This piece closes the front of a toy rover's body and carries its drill and camera mast. Datum: ground under the body's middle; x right, y forward, z up, in mm.

- Body wall: face at y 41, 1.6 thick; window x ±8.1, z 38 to 41.8; 4.4 holes at x ±22, z 55. Side lips at x ±27.4 up to z 48.5, posts at x ±33.5 above.
- Two plugs in those holes: 5.1 root, 9.5 head seated at y 43.8.
- Drill, along y at x 0, z 51: 10 × 1.6 collar from y 54, then 8.9 peg to barbs at y 43; stop lug 2.4 wide, down to 6.8 below the axis; two sprung ridges. Turns ±90° in 30° clicks.
- Mast: 5.2 wide foot, clips on a 3 mm bar at y 46.5, z 72. It rests at z 67.9 lying, and against y 42.9 raised.
- Sockets for 3.6 toy bars.
- Loads: 5 N upward at y 62; 0.15 N m about the peg.
- 100,000 a year.

One ABS injection moulding does it all, drawn along y without slides.

A heel 16 mm wide passes through the window and drops 1.8 mm behind the wall. The plugs then stop the plate rising off it. Under the heel's level the plate is cut away 19 mm wide, so that the mould can reach the hook.

The drill's 5 N acts 21 mm ahead of the wall, 105 N mm. A hollow prow carries it, 28 mm wide at the plate and 17 mm at the nose. Inside, a 12.2 mm sleeve holds the 9 mm bore, with twelve notches 0.2 mm deep for the clicks. A recess in the nose stops the lug at ±90°.

For the mast, two 1.5 mm cheeks stand 5.4 mm apart, tied by a 3 mm bar moulded with them, so there is no loose pin. A sill between them, with its top at z 67.85, stops the foot both ways.

The toy sockets have five ribs that close to 3.4 mm on a 1 mm land.

CAD program (build123d, mm):

```python
"""Front plate."""

from math import radians, tan
from build123d import *

wall = 1.6
draft = 0.6
play = 0.25  # on the diameter of a running fit
gap = 0.2  # beside a moving piece, and on the diameter of a hinge pin
grip_bar = 3.6  # the maker's standard bar and socket
tub_x = 29
tub_front = 41
skirt_z = 26
haunch_z = 48.5
rim_z = 63.8
floor_z = 36
inner_x = tub_x - wall
post_w = 6.2
plate_front = tub_front + wall
prow_z, prow_root_x, prow_nose_x, notch_x = 38, 14, 8.5, 9.5
plug_x, plug_z, plug_d, plug_boss = 22, 55, 9.5, 1.2
plug_pilot = 5.2
heel_x, heel_drop = 8, 1.8  # the hook that holds the foot of the prow behind the tub's front wall
star_z, star_d, star_grip, star_land = 37, 5, grip_bar - 0.2, 1
plinth_z, sill_z, sill_y = 64.8, 67.85, 42.9
wing_x = 36.6
mast_y = 46.5
mast_z = 72
mast_pin = 3
foot_t = 5.2
bracket_t = 1.5
bracket_r = 3.8
drill_y, drill_z = 62, 51
housing_r = 8
swivel_peg, swivel_length, collar_d, collar_t, stop_r, stop_w = 9, 9.4, 10, 1.6, 7, 2.4
swivel_clicks = 12
swivel_notch = 0.25
swivel_land = 2.5
nose_gap = 0.1  # between housing and prow
nose_y, swivel_land_y = drill_y - housing_r - nose_gap, drill_y - housing_r - collar_t - swivel_land
CUT, KEEP = Mode.SUBTRACT, Mode.INTERSECT
SIDES = (1, -1)


def across(axis, at):
    """The sketch plane square to an axis: (y, z) across x, (x, z) across y, (x, y) across z."""
    return {"x": Plane.YZ.offset(at), "y": Plane.XZ.offset(-at), "z": Plane.XY.offset(at)}[axis]


def along(axis, sign=1):
    return Vector(*(sign * (name == axis) for name in "xyz"))


def outline(points, radius=0):
    with BuildSketch() as sketch:
        Polygon(*points, align=None)
        if radius:
            fillet(sketch.vertices(), radius)
    return sketch.sketch


def both_sides(points):
    """An outline from its right half."""
    return [*points, *((-u, v) for u, v in reversed(points) if u)]


def both_ends(points):
    """An outline from its upper half."""
    return [*points, *((u, -v) for u, v in reversed(points) if v)]


def rect(u, v, radius=0):
    return outline([(u[0], v[0]), (u[1], v[0]), (u[1], v[1]), (u[0], v[1])], radius)


def disc(d, at=(0, 0)):
    with BuildSketch() as sketch:
        with Locations(at):
            Circle(d / 2)
    return sketch.sketch


def lean(depth):
    """How far a drafted wall leans over that depth."""
    return depth * tan(radians(draft))


def pad(profile, axis, start, *ends, taper=0, edge=0, mode=Mode.ADD):
    """Extrudes a profile from start to each end along an axis; with taper its sides lean in toward the ends, and edge rounds them off."""
    plane = across(axis, start)
    profile = outline(profile) if isinstance(profile, list) else profile
    prisms = []
    for end in ends:
        way = along(axis, 1 if end > start else -1)
        for face in profile.faces():
            prism = Solid.extrude(plane * face, way * abs(end - start))
            walls = [f for f in prism.faces() if abs(f.normal_at().dot(way)) < 0.01]
            prism = prism.draft(walls, Plane(plane.origin, z_dir=way), taper) if taper else prism
            prisms.append(prism.fillet(edge, prism.faces().sort_by(Axis((0, 0, 0), way))[-1].edges()) if edge else prism)
    add(prisms[0].fuse(*prisms[1:]) if mode == KEEP and prisms[1:] else prisms, mode=mode)


def turn(profile, axis, at=(0, 0), mode=Mode.ADD):
    """Revolves (radius, position) points about a line along an axis."""
    origin = across(axis, 0).from_local_coords(at)
    seam = (along("xyz"[("xyz".index(axis) + 1) % 3]) * 2 + along("xyz"[("xyz".index(axis) + 2) % 3])).normalized()
    plane = Plane(origin, x_dir=seam, z_dir=seam.cross(along(axis)))
    revolve(plane * (outline(profile) if isinstance(profile, list) else profile), Axis(origin, along(axis)), mode=mode)


def block(x, y, z, mode=Mode.ADD):
    pad(rect(x, y), "z", *z, mode=mode)


def star_socket(at, land, *mouths):
    """The maker's socket along y: five ribs that grip a 3.6 bar on a short land, and fall away from it toward each mouth."""
    with BuildSketch(mode=Mode.PRIVATE) as star:
        with Locations(at):
            Circle(star_d / 2)
            with PolarLocations(star_grip / 2 - 0.2, 5, start_angle=-90):
                Rectangle(1.2, 1, align=(Align.MIN, Align.CENTER), mode=CUT)
    bore = sorted([*((star_grip / 2, y) for y in land), *((grip_bar / 2 + gap, y) for y in mouths)], key=lambda point: point[1])
    ends = bore[0][1], bore[-1][1]
    pad(star.sketch, "y", *ends, mode=CUT)
    turn([(0, ends[0]), *bore, (0, ends[1])], "y", at, mode=CUT)


with BuildPart() as bracket:
    pad(rect((foot_t / 2 + gap / 2, foot_t / 2 + gap / 2 + bracket_t), (rim_z - 1, 80)), "y", mast_y, mast_y - 6, mast_y + 6, taper=draft)
    with BuildSketch(mode=Mode.PRIVATE) as cheek:
        with Locations((mast_y, mast_z)):
            Circle(bracket_r)
            Rectangle(2 * bracket_r, mast_z - rim_z, align=(Align.CENTER, Align.MAX))
    pad(cheek.sketch, "x", -10, 10, mode=KEEP)
    mirror(about=Plane.YZ)
with BuildPart() as plinth:
    pad(both_sides([(9.5, tub_front), (6.5, nose_y - 2)]), "z", rim_z - 1, plinth_z)
    pad([(tub_front, rim_z - 1), (nose_y, rim_z - 1), (nose_y, plinth_z - lean(9)), (mast_y, plinth_z), (tub_front, plinth_z - lean(6))], "x", -10, 10, mode=KEEP)
with BuildPart() as plate:
    wide = wing_x - post_w / 2 - gap
    face = [(0, prow_z), (notch_x, prow_z), (notch_x, skirt_z), (inner_x - gap, skirt_z), (inner_x - gap, haunch_z + gap), (tub_x, haunch_z + gap), (wide, haunch_z + 3), (wide, rim_z), (0, rim_z)]
    pad(both_sides(face), "y", tub_front, plate_front)
    pad(both_sides([(wide, plate_front), (wide - 2.5, plate_front + 2.5)]), "z", rim_z - 1.6, rim_z)
    # Hollow prow, with the bore of the drill's swivel, the notches of its detent and the arc that ends it
    depth = nose_y - plate_front
    loft([across("y", plate_front) * rect((-prow_root_x, prow_root_x), (prow_z, rim_z)),
          across("y", nose_y) * rect((-prow_nose_x, prow_nose_x), (prow_z + lean(depth), rim_z - lean(depth)))], ruled=True)
    loft([across("y", tub_front) * rect((1.2 - prow_root_x, prow_root_x - 1.2), (prow_z + wall, rim_z - wall)),
          across("y", nose_y - 3) * rect((0.6 - prow_nose_x, prow_nose_x - 0.6), (prow_z + wall + lean(depth), rim_z - wall - lean(depth)))], ruled=True, mode=CUT)
    sleeve_end = drill_y - housing_r - collar_t - swivel_length
    pad(disc(swivel_peg + 3.2, (0, drill_z)), "y", nose_y - 3, sleeve_end, taper=draft)
    pad(disc(swivel_peg, (0, drill_z)), "y", swivel_land_y, nose_y, mode=CUT)
    pad(disc(swivel_peg, (0, drill_z)), "y", swivel_land_y, sleeve_end, taper=-draft, mode=CUT)
    with BuildPart(mode=Mode.PRIVATE) as notch:
        flank = swivel_notch + 0.3
        section = both_ends([(swivel_peg / 2 - 0.3, flank + 0.15), (swivel_peg / 2 + swivel_notch - 0.05, 0.2)])
        pad(section, "y", swivel_land_y, sleeve_end, taper=-draft)
    add([Pos(0, 0, drill_z) * Rot(Y=k * 360 / swivel_clicks) * notch.part for k in range(swivel_clicks)], mode=CUT)
    with BuildSketch(mode=Mode.PRIVATE) as arc:
        with Locations((0, drill_z)):
            Circle(stop_r + gap)
            with Locations((0, stop_w / 2 + 0.03)):
                Rectangle(20, 10, align=(Align.CENTER, Align.MIN), mode=CUT)
            Circle((collar_d + play) / 2)
    pad(arc.sketch, "y", nose_y - collar_t, nose_y, mode=CUT)
    # Heel: the prow's floor runs on through the tub's wall, and hooks down behind it
    behind = tub_front - wall
    heel = [(tub_front, prow_z), (behind + lean(prow_z - floor_z), prow_z), (behind, prow_z - heel_drop + 0.6), (behind - 0.4, prow_z - heel_drop),
            (behind - wall, prow_z - heel_drop), (behind - wall, prow_z + wall - 0.1), (tub_front, prow_z + wall)]
    pad(heel, "x", -heel_x, heel_x)
    # Mast bracket: two cheeks
    add([plinth.part, bracket.part])
    pad(disc(mast_pin, (mast_y, mast_z)), "x", -foot_t / 2 - 1, foot_t / 2 + 1)
    block((-foot_t / 2 - 1, foot_t / 2 + 1), (tub_front, sill_y), (plinth_z - 1, sill_z))
    # Each side: the plug's boss, a pipe
    for s in SIDES:
        pad(disc(plug_d, (s * plug_x, plug_z)), "y", plate_front, plate_front + plug_boss)
        pad(rect((s * plug_x - 1, s * plug_x + 1), (star_z, plug_z)), "y", plate_front, plate_front + 1, taper=15)
        pad(disc(8.5, (s * plug_x, star_z)), "y", plate_front, plate_front + plug_boss, taper=15)
        star_socket((s * plug_x, star_z), (tub_front, tub_front + star_land), plate_front + plug_boss)
        pad(disc(plug_pilot, (s * plug_x, plug_z)), "y", tub_front, plate_front + plug_boss, mode=CUT)

result = plate.part
```
